In a robot that tips parcels off a tray, a motor crank pulls the tray's lever through this link. The tray goes over in about half a second, many times an hour.

- Pin centres: 146.8 apart.
- Crank end: a flanged polymer bush, 10 outside diameter, 7.5 long over all, flange 15 across and 1 thick.
- Lever end: a flanged polymer bush, 12 outside diameter, 7 long over all, flange 18 across and 1 thick.
- Both bushes are pressed in from the same side.
- The link and its bush flanges run in a gap of 8 between the faces of crank and lever.
- Pull: 700 N in a quick stroke with an off-centre parcel.
- Push: 700 N, if someone lifts the robot by its tray.
- Indoors, dry, no lubrication.
- 4,000 a year.

Both pins lie in one plane, so a flat link does the job. It is cut by laser from 5 mm S355 and zinc plated. With a 1 mm flange it takes 6 of the 8 mm gap. The bushes stand out on its other side, by 1.5 mm at the crank end and 1 mm at the lever end, so 0.5 and 1 mm of play remain.

The shank is 12 mm wide. Push is the case to check, since a thin link could buckle: I = 12 x 5³/12 = 125 mm⁴ gives about 12 kN over 146.8 mm, far above 700 N.

The eyes are 20 mm across, so the 15 and 18 mm flanges are backed all round. Beside the 12 mm seat there remain 8 x 5 = 40 mm², and 700 N gives 17.5 MPa. Radii of 10 mm lead from shank to eyes.

The seats are reamed to 10 and 12 mm after cutting, as a laser edge is too rough for a pressed bush. Each has a 0.5 mm chamfer on the side where the bush enters.

CAD program (OpenSCAD, mm):

```openscad
// Rod.

$fn = 96;
eps = 0.01;

LEAD_IN = 0.5;  // the chamfer at the mouths of seats and bores
PIVOT = [-160, 100];
CRANK_AT = [-8, 86];
// at rest the crank lies OVER_CENTRE degrees past dead centre, on its stop, and so locks the tray
THROW = 26.5;
LEVER = 45;
LEVER_ANGLE = -115;
OVER_CENTRE = 7;
JOURNAL_BUSH_D = 12;
ROD_T = 5;
BUSH_D = 10;

function polar(radius, angle, centre = [0, 0]) = centre + radius * [cos(angle), sin(angle)];

function heading(start, end) = atan2(end[1] - start[1], end[0] - start[0]);

LEVER_PIN = polar(LEVER, LEVER_ANGLE, PIVOT);
HOME = heading(CRANK_AT, LEVER_PIN) - OVER_CENTRE;
CRANK_PIN = polar(THROW, HOME, CRANK_AT);
ROD_L = norm(LEVER_PIN - CRANK_PIN);
ROD_EYES = [[0, BUSH_D], [ROD_L, JOURNAL_BUSH_D]];

// The cone that chamfers a bore of diameter d where it opens downward at z = 0.
module mouth(d, size = LEAD_IN) {
    translate([0, 0, -eps])
        cylinder(h = 2 * size + eps, r1 = d / 2 + size + eps, r2 = d / 2 - size);
}

module rod_outline() {
    offset(r = -10) offset(delta = 10) {
        translate([0, -6]) square([ROD_L, 12]);
        for (x = [0, ROD_L])
            translate([x, 0]) circle(10);
    }
}

difference() {
    linear_extrude(ROD_T) rod_outline();
    for (eye = ROD_EYES)
        translate([eye[0], 0, 0]) {
            translate([0, 0, -eps]) cylinder(h = ROD_T + 2 * eps, d = eye[1]);
            mouth(eye[1]);
        }
}
```
